Two upright walls, their outer faces 310 mm apart, carry the quill case of a tailstock on its base plate. Design one wall that serves at both ends.

Heights are from the base plate's top, widths from the middle.

- The base plate is 500 mm wide. M8 screws hold it down; two of their heads, 13 mm across, are centred 23 mm behind the front wall's outer face, at ±242 mm.
- A 15 mm deck, 216 mm wide, is welded between the walls. After welding its top is milled to 315.5 mm.
- Inclined side sheets join the walls.
- A 16 mm rod slides through the front wall at height 287. Its guide, which does the locating, is held on that wall by four M6 screws at ±33 mm, heights 179 and 254.

The quill pushes with 1,560 N at height 389, square to the walls. 60 walls a year.

Each wall takes half the thrust, 780 N. Even if the side sheets did nothing, a wall built in at top and bottom would see 780 × 315/2 = 123 N·m. On its narrowest section, 220 × 15 mm, that is 15 MPa.

So 15 mm S235 plate is ample, and it has the depth for M6 threads. It is laser-cut, drilled and tapped, then welded and painted with the stand.

The foot is 492 mm wide, which leaves 4 mm of base plate at each end for the weld. The front wall's inner face gets no weld beyond 230 mm from the middle, because the M8 heads there stand only 1.5 mm off it. From the foot the wall tapers to 220 mm at height 268 and runs straight up beside the deck. The top stops at 315 mm, half a millimetre below the deck's finished face, so the cutter that faces the deck misses it.

The rod's hole is 20 mm, 2 mm clear all round, since the guide locates it. Its rim comes within 3.5 mm of the deck's underside, so a weld under the deck must leave a gap above the hole. The rear wall has the same holes unused; one part is simpler than two.

CAD program (CadQuery, mm):

```python
"""Tailstock wall.

The origin is on the quill's axis, 389 above the base plate's top; y points up, and z runs through the plate from its front face.
The heights SADDLE_TOP (the base plate's top), TAIL_KNEE, DECK_Z and AXIS_Z count from the floor.
"""

import cadquery as cq


def symmetric(half):
    """An outline from its right half."""
    return [*half, *[(-x, y) for x, y in reversed(half)]]


EDGE_BREAK = 0.3  # the open cut edges of plates too large to tumble are dressed with a flap wheel
BED_HALF = 250
AXIS_Z = 865
SADDLE_TOP = 476
TAIL_WALL_T = 15
TAIL_KNEE = 744
TAIL_HALF = 110
DECK_Z = 792
SHIM_T = 0.5  # between the deck and the quill case, to set the quill's height
DECK_TOP = DECK_Z - SHIM_T
TAIL_WALL_TOP = DECK_TOP - 0.5  # under the cutter that faces the deck
STAY_D = 16
STAY_DROP = 102
STAY_GUIDE_SCREW_D = 6
STAY_GUIDE_SCREWS = [(x, y) for x in (-33, 33) for y in (-210, -135)]

result = (
    cq.Workplane("XY")
    .polyline(
        symmetric(
            [
                (BED_HALF - 4, SADDLE_TOP - AXIS_Z),
                (TAIL_HALF, TAIL_KNEE - AXIS_Z),
                (TAIL_HALF, TAIL_WALL_TOP - AXIS_Z),
            ]
        )
    )
    .close()
    .extrude(TAIL_WALL_T)
    .faces("|Z")
    .edges()
    .chamfer(EDGE_BREAK)
    .pushPoints([(0, -STAY_DROP)])
    .circle((STAY_D + 4) / 2)
    .cutBlind(TAIL_WALL_T)
    # Threads at their major diameter
    .pushPoints(STAY_GUIDE_SCREWS)
    .circle(STAY_GUIDE_SCREW_D / 2)
    .cutBlind(TAIL_WALL_T)
)
```
